- Service door in the side of a floor-standing control cabinet; opened by technicians.
- Datum: the doorway's lower hinge-side corner, on the cabinet's outside face.
- The doorway is 774 wide and 999 high, with its top corner away from the hinge cut at 45° by 286.5 mm.
- Upright hinge axis 12 mm from the hinge edge, 9 mm behind the outside face. Two screw-in M5 hinge pins, one at the top and one at the bottom, are put in from inside the cabinet.
- Seal: an 11 mm foam strip on a face 24 mm behind the outside face, just inside the doorway's edge. It wants a squeeze of about a quarter.
- Quarter-turn latch: Ø20 barrel at 712 mm from the hinge edge, 402 mm up; two M4 screws 35 and 95 mm below it.
- One a cell, 200 a year.

A flat sheet this size would bow between hinge and latch and leak at the seal. Folding all five edges stiffens it and gives a line that presses on the foam. The door is 2 mm DC01, laser cut and bent, 768 x 993 mm, which leaves 3 mm of gap all round.

The edges are 16 mm deep, so the foam is pressed from 11 to 8 mm. Edges that end at the corner reliefs stand 5 to 6 mm apart at the five corners, and the seal leaks there. Behind the bends they therefore run on to within 0.5 mm of each other, and the corners are welded shut and ground flush. The weld also fills the opening of 5 to 7 mm that each relief leaves between the bends, over a copper backing.

The hinge pins sit only 9 mm from the corner, where the corner relief would cut into their seats. The lengthened upper and lower edges carry them, and end 2.25 mm from the door's hinge side. The 6.4 mm holes take press-in M5 nuts. They lie 1.3 mm from the bend and would be drawn out of round by it, so they are drilled after bending and welding.

The latch has a 20.5 mm hole and two of 4.5 mm.

CAD program (build123d, mm):

```python
"""Right door, drawn as the left one and mirrored.

x runs from the hinge edge toward the latch, y up and z out of the cabinet. The doorway's lower hinge-side corner, on the outside face, lies at (243, 193, 0).
"""

import math
from functools import cache
from build123d import *

DECK_Z = 170
CAB_FRONT = -310
CAB_REAR = 1040
CAB_TOP = 1215
DESK = 300
SHEET_T = 2
DOOR_FRONT = 243
DOOR_MARGIN = 23
DOOR_GAP = 3
DOOR_DEPTH = 16
DOOR_PIVOT = 9
CORNER_GAP = 0.25  # from the end of a folded edge to the inner corner where it would meet the next
LATCH_AT = (955, 595)
LATCH_SCREWS = (-35, -95)
GLAND_HOLE = 20.5
CLINCH = {4: (5.4, 7.9, 2), 5: (6.4, 8.7, 2), 6: (8.7, 11, 4)}  # self-clinching nuts: hole, body, height
CLEAR = {3: 3.4, 4: 4.5, 5: 5.5, 6: 6.6, 8: 9, 10: 11, 12: 13.5, 16: 17.5}
DOWN = (Align.CENTER, Align.CENTER, Align.MAX)


def chamfered(points):
    """Corners (u, v) or (u, v, chamfer), with the chamfers cut."""
    out = []
    for before, here, after in zip(points[-1:] + points[:-1], points, points[1:] + points[:1]):
        if len(here) == 2:
            out.append(here)
            continue
        for other in (before, after):
            share = here[2] / math.dist(here[:2], other[:2])
            out.append((here[0] + (other[0] - here[0]) * share, here[1] + (other[1] - here[1]) * share))
    return out


def outline(points, plane=Plane.XZ, radii=None):
    """A sketch through the corners; radii rounds those whose index it names."""
    corners = chamfered(list(points))
    if sum(a[0] * b[1] - a[1] * b[0] for a, b in zip(corners, corners[1:] + corners[:1])) < 0:
        corners.reverse()
    with BuildSketch(plane) as sketch:
        Polygon(*corners, align=None)
        for index, radius in (radii or {}).items():
            fillet(sketch.vertices().sort_by_distance((*points[index][:2], 0))[0], radius)
    return sketch.sketch


def folded(points, t, plane=Plane.XY):
    """The section of a sheet whose outside follows the corners, all bends to the left, with an inside radius of 1.25 t."""
    ways = [(Vector(b) - Vector(a)).normalized() for a, b in zip(points, points[1:])]
    lefts = [Vector(-w.Y, w.X) for w in ways]
    shifts = [lefts[0], *((a + b) / (1 + a.dot(b)) for a, b in zip(lefts, lefts[1:])), lefts[-1]]
    inside = [(p[0] + s.X * t, p[1] + s.Y * t) for p, s in zip(points, shifts)]
    count = len(points)
    return outline([*points, *inside[::-1]], plane, {k: (2.25 if k < count else 1.25) * t for k in range(2 * count) if 0 < k % count < count - 1})


def inset(corners, by):
    """A counter-clockwise outline with each edge moved inward; by is one size, or one for each edge."""
    by = by if isinstance(by, list) else [by] * len(corners)
    ways = [(Vector(b) - Vector(a)).normalized() for a, b in zip(corners, corners[1:] + corners[:1])]
    out = []
    for k, corner in enumerate(corners):
        a, b = ways[k - 1], ways[k]
        turn = a.X * b.Y - a.Y * b.X
        out.append((corner[0] + (b.X * by[k - 1] - a.X * by[k]) / turn, corner[1] + (b.Y * by[k - 1] - a.Y * by[k]) / turn))
    return out


def pan(corners, depth, t, z=0, way=1):
    """A sheet pan in the open part: its outside lies at z, and every edge is folded toward +z (way 1) or -z (way -1), with a round relief at each corner."""
    bend, relief = 2.25 * t, 0.75 * t
    floor = inset(corners, bend)
    extrude(outline(floor, Plane.XY.offset(z)), t, dir=(0, 0, way))
    with Locations(*[(x, y, z) for x, y in floor]):
        Cylinder(relief, 2 * t, mode=Mode.SUBTRACT)
    for a, b in zip(floor, floor[1:] + floor[:1]):
        run = (Vector(b) - Vector(a)).normalized()
        out = Vector(run.Y, -run.X)
        across = Plane(Vector(*a, z) + run * relief, x_dir=out, z_dir=out.cross(Vector(0, 0, way)))
        extrude(folded([(-t, 0), (bend, 0), (bend, depth)], t, across), math.dist(a, b) - 2 * relief, dir=run)


def rectangle(u0, u1, v0, v1):
    return [(u0, v0), (u1, v0), (u1, v1), (u0, v1)]


def facing(at, normal):
    """A place on a face, with z along the face's outward normal."""
    return Location(Plane(at, z_dir=normal))


def beneath(points, z):
    return [facing((x, y, z), (0, 0, -1)) for x, y in points]


def drill(places, d, depth):
    with Locations(*places):
        Cylinder(d / 2, depth, align=DOWN, mode=Mode.SUBTRACT)


FRONT = (0, -1, 0)
BACK = (0, 1, 0)
CABINET = [(CAB_FRONT, DECK_Z), (CAB_REAR, DECK_Z), (CAB_REAR, CAB_TOP - DESK), (CAB_REAR - DESK, CAB_TOP), (CAB_FRONT, CAB_TOP)]
DOORWAY = inset(CABINET, [DOOR_MARGIN] * 4 + [DOOR_FRONT - CAB_FRONT])
PIVOT_Y = DOOR_FRONT + DOOR_GAP + DOOR_PIVOT
SILL, LINTEL = DECK_Z + DOOR_MARGIN, CAB_TOP - DOOR_MARGIN


def pivot_places(outward):
    """Where the door's axis leaves a pan whose rims lie so far outside the doorway."""
    return [facing((PIVOT_Y, SILL - outward, DOOR_PIVOT), FRONT), facing((PIVOT_Y, LINTEL + outward, DOOR_PIVOT), BACK)]


def latch_screw_points():
    return [(LATCH_AT[0], LATCH_AT[1] + v) for v in LATCH_SCREWS]


@cache
def make_left_door():
    with BuildPart() as part:
        pan(inset(DOORWAY, DOOR_GAP), DOOR_DEPTH, SHEET_T)
        corners = inset(DOORWAY, DOOR_GAP + SHEET_T)
        for a, b in zip(corners, corners[1:] + corners[:1]):  # behind its bend each edge runs on to the corners; the welds that shut them are not drawn
            run = (Vector(b) - Vector(a)).normalized()
            out = Vector(run.Y, -run.X)
            across = Plane(Vector(*a, 0) + run * CORNER_GAP, x_dir=out, z_dir=out.cross(Vector(0, 0, 1)))
            extrude(outline(rectangle(0, SHEET_T, 2.25 * SHEET_T, DOOR_DEPTH), across), math.dist(a, b) - 2 * CORNER_GAP, dir=run)
        drill(pivot_places(-DOOR_GAP), CLINCH[5][0], SHEET_T)
        drill(beneath([LATCH_AT], 0), GLAND_HOLE, SHEET_T)
        drill(beneath(latch_screw_points(), 0), CLEAR[4], SHEET_T)
    return part.part


def mirrored(piece):
    with BuildPart() as part:
        mirror(piece, Plane.XY)
    return part.part


@cache
def make_right_door():
    return mirrored(make_left_door())


result = make_right_door()
```
